The inboard half of a drone's arm hinge, 480 a year; it is turned over for left-hand arms. Datum: the mating plane and arm axis, x outboard, y toward the hinge pin. A 55 mm carbon tube comes from inboard and ends at x = -34; it is drilled for an M6 cross bolt at x = -107 and four M3 screws at x = -121 and -137. A 44 mm cable plug comes in from outboard and stays at x = -34 to -18. The 10 mm hinge pin stands vertically at (0, 38), and the other half's knuckle takes 40 mm of its height. The lock's roller, 20 x 60, parks at (-18, -42) and swings outward about (18, -51). It bears on a hardened dowel, 6 x 55 mm, at (-5.8, -46.7), which this part holds. A safety catch, 20 high, hooks behind it near (-48, -37). Lift bends the joint with 470 N m, putting 6 kN in the pin and 8 kN in the lock. Wet, with fertiliser.

Socket, knuckles, lug and keeper point in different directions, so I cast them as one piece by investment casting. A356 is treated to T6, because I expect the lug to bend in as-cast metal.

- **Tube:** the socket is 55.2 across and 111 deep, with 0.1 mm of glue all round. Its 62 mm sleeve has 8,700 mm³, so 470 N m gives 54 MPa even without the tube's help.
- **Pin:** two knuckles, each 18 high, leave a milled 40 mm gap. 6 kN over 10 x 36 mm is 17 MPa.
- **Lock:** a lug 58.6 high backs the dowel: 8 kN over 6 x 55 mm is 24 MPa. Bending is harder on the lug: beside the roller's seat it is only 8.8 thick, and 8 kN at 9.7 mm from there gives 102 MPa. At 1.5 times the load that is 153, close under the 165 at which T6 may yield, so the test must watch the lug too.
- **Mating face:** a raised C-shaped pad ends 24 mm short of the pin, so contact stays away from the pivot. Pad, pin holes and roller way are machined in one set-up.

A 46 mm passage with a rounded mouth clears the plug and spares the cables. At 1.5 times the load I expect slight set at the hole rims, to be tested.

The model, in CadQuery:

```python
"""Fixed base."""

import math
import cadquery as cq


def polar(radius, degrees):
    return radius * math.cos(math.radians(degrees)), radius * math.sin(math.radians(degrees))


SIDES = (1, -1)
HINGE_R = 634
TUBE_D = 55
SOCKET_D = 55.2
PASSAGE_D = 46
CRADLE_SEAT = 70
MAIN_PIN, KNUCKLE_R, KNUCKLE_Z, KNUCKLE_RELIEF, STOP_R = (0, 38), 10, 20, 13.7, 18
NEST_TILT = round(math.degrees(math.asin((CRADLE_SEAT + TUBE_D / 2) / ((HINGE_R - MAIN_PIN[1]) * math.sqrt(2)))), 2)
FULL_FOLD = 135 + NEST_TILT
LEVER_SWING = 60
HEAD_W = 34
HEAD_H = 38
FIXED_HEAD = -44
SLEEVE_D = 62
FIXED_END = -145
FIXED_SEAT = -34
CAST_PLAY = 0.7
BUTT_END, BUTT_Z, BUTT_RELIEF = 14, 33, 0.5
FIXED_MOUTH_R = 1.5
ROLLER_AT = (-18, -42)
ROLLER_D = 20
LEVER_PIN = (18, -51)
FORK_Z = 30
LOCK_REACH, LOCK_LINE = math.dist(ROLLER_AT, LEVER_PIN), math.degrees(math.atan2(ROLLER_AT[1] - LEVER_PIN[1], ROLLER_AT[0] - LEVER_PIN[0]))
STRIKE_D = 6
PAST_CENTRE = 7
LUG_R = 6.3
LUG_CLEAR = 0.6
WAY_FLOOR = -FORK_Z - 0.5
STRIKE_AT = tuple(a - b for a, b in zip(ROLLER_AT, polar((ROLLER_D + STRIKE_D) / 2 + 0.05, LOCK_LINE - PAST_CENTRE)))
CATCH_W = 20
KEEPER = [(-38, -HEAD_W), (FIXED_HEAD, -HEAD_W), (FIXED_HEAD, -36), (-51, -36), (-51, -39), (-38, -39)]
FIXED_BOLT_X = -107
FIXED_DOWEL_X = (-121, -137)
DOWEL_ANGLE = 13


def sleeve_holes(bolt_x, dowel_x):
    """The cross bolt and four dowel screws that back up a tube's bond."""
    bolt = cq.Workplane("XZ").workplane(offset=-SLEEVE_D).center(bolt_x, 0).circle(6.2 / 2).extrude(2 * SLEEVE_D)
    dowels = cq.Workplane("XZ").pushPoints([(x, 0) for x in dowel_x]).circle(3 / 2).extrude(SLEEVE_D / 2 + 1)
    return [bolt, *(dowels.rotate((0, 0, 0), (1, 0, 0), s * DOWEL_ANGLE) for s in SIDES)]


def hinge_head():
    """The base's head with its knuckle."""
    face = -BUTT_RELIEF
    stop = tuple(a + b for a, b in zip(MAIN_PIN, polar(STOP_R, 90 + FULL_FOLD / 2)))
    plan = [(face, -HEAD_W), (face, MAIN_PIN[1] - KNUCKLE_R / 2), MAIN_PIN, stop, (-28, HEAD_W), (FIXED_HEAD, HEAD_W), (FIXED_HEAD, -HEAD_W)]
    knuckle = cq.Workplane("XY", origin=(*MAIN_PIN, -HEAD_H)).circle(KNUCKLE_R).extrude(2 * HEAD_H)

    def at_knuckle(edge):
        c = edge.Center()
        return abs(math.dist((c.x, c.y), MAIN_PIN) - KNUCKLE_R) < 0.01 and (abs(c.x - face) < 0.01 or c.y > MAIN_PIN[1] + 1)

    return (
        cq.Workplane("XY", origin=(0, 0, -HEAD_H))
        .polyline(plan).close().extrude(2 * HEAD_H)
        .union(knuckle)
        .edges("|Z").filter(at_knuckle).fillet(3)
    )


def strike_lug():
    """The lug that holds the strike, its flanks tangent to its round end."""
    centre = (STRIKE_AT[0] + 1, STRIKE_AT[1])
    left, right = (-14, -HEAD_W), (-BUTT_RELIEF, -HEAD_W)

    def rim(angle):
        x, y = polar(LUG_R, angle)
        return centre[0] + x, centre[1] + y

    def touch(point, side):
        line = math.atan2(point[1] - centre[1], point[0] - centre[0])
        return rim(math.degrees(line + side * math.acos(LUG_R / math.dist(point, centre))))

    return (
        cq.Workplane("XY", origin=(0, 0, CAST_PLAY - FORK_Z))
        .moveTo(*left)
        .lineTo(*touch(left, 1))
        .threePointArc(rim(270), touch(right, -1))
        .lineTo(*right)
        .close()
        .extrude(2 * (FORK_Z - CAST_PLAY))
    )


def fixed_body():
    """The fixed base before the knuckles are parted and the roller's way is milled."""
    keeper = cq.Workplane("XY", origin=(0, 0, -CATCH_W / 2)).polyline(KEEPER).close().extrude(CATCH_W)
    butt_pad = (
        cq.Workplane("XY")
        .box(BUTT_RELIEF, HEAD_W + BUTT_END, 2 * BUTT_Z, centered=(False, False, True))
        .translate((-BUTT_RELIEF, -HEAD_W, 0))
    )
    sleeve = (
        cq.Workplane("YZ", origin=(FIXED_END, 0, 0))
        .circle(SLEEVE_D / 2).extrude(FIXED_HEAD - FIXED_END)
        .faces("<X").chamfer(1)
    )
    return hinge_head().union(strike_lug()).union(keeper).union(butt_pad).union(sleeve)


def roller_way():
    """The roller's seat in the head, and the arc that it sweeps past the lug: it clears all but the strike."""
    r = ROLLER_D / 2
    near, far = LOCK_REACH - r - LUG_CLEAR, LOCK_REACH + r
    return (
        cq.Workplane("XY", origin=(*LEVER_PIN, WAY_FLOOR))
        .transformed(rotate=(0, 0, LOCK_LINE))
        .moveTo(LOCK_REACH - LUG_CLEAR, -r)
        .lineTo(LOCK_REACH, -r)
        .tangentArcPoint((far, 0), relative=False)
        .threePointArc(polar(far, LEVER_SWING / 2), polar(far, LEVER_SWING))
        .lineTo(*polar(near, LEVER_SWING))
        .threePointArc(polar(near, LEVER_SWING / 2), (near, 0))
        .tangentArcPoint((LOCK_REACH - LUG_CLEAR, -r), relative=False)
        .close()
        .extrude(HEAD_H - WAY_FLOOR)
    )


def socket_room():
    """The tube's socket and the way for the harness, from the sleeve's end to the mating face."""
    face, wide = -BUTT_RELIEF, PASSAGE_D / 2 + FIXED_MOUTH_R + 0.1
    return (
        cq.Workplane("XY")
        .moveTo(FIXED_END, 0)
        .lineTo(FIXED_END, SOCKET_D / 2 + 1)
        .lineTo(FIXED_END + 1, SOCKET_D / 2)
        .lineTo(FIXED_SEAT, SOCKET_D / 2)
        .lineTo(FIXED_SEAT, PASSAGE_D / 2)
        .lineTo(face - FIXED_MOUTH_R, PASSAGE_D / 2)
        .tangentArcPoint((face, PASSAGE_D / 2 + FIXED_MOUTH_R), relative=False)
        .lineTo(face, wide)
        .lineTo(face + 2, wide)
        .lineTo(face + 2, 0)
        .close()
        .revolve(360, (0, 0, 0), (1, 0, 0))
    )


def knuckle_gap():
    low = MAIN_PIN[1] - KNUCKLE_RELIEF + 0.5
    return (
        cq.Workplane("XY")
        .box(33, 90 - low, 2 * KNUCKLE_Z, centered=(False, False, True))
        .edges("|X").fillet(3)
        .translate((-13, low, 0))
    )


base = fixed_body().cut(socket_room()).cut(knuckle_gap()).cut(roller_way())
base = base.faces(">Z").workplane(origin=(0, 0, HEAD_H)).pushPoints([MAIN_PIN]).cskHole(10, 11, 90)
base = base.faces(">Z").workplane(origin=(0, 0, HEAD_H)).pushPoints([STRIKE_AT]).hole(STRIKE_D)
for hole in sleeve_holes(FIXED_BOLT_X, FIXED_DOWEL_X):
    base = base.cut(hole)

result = base
```
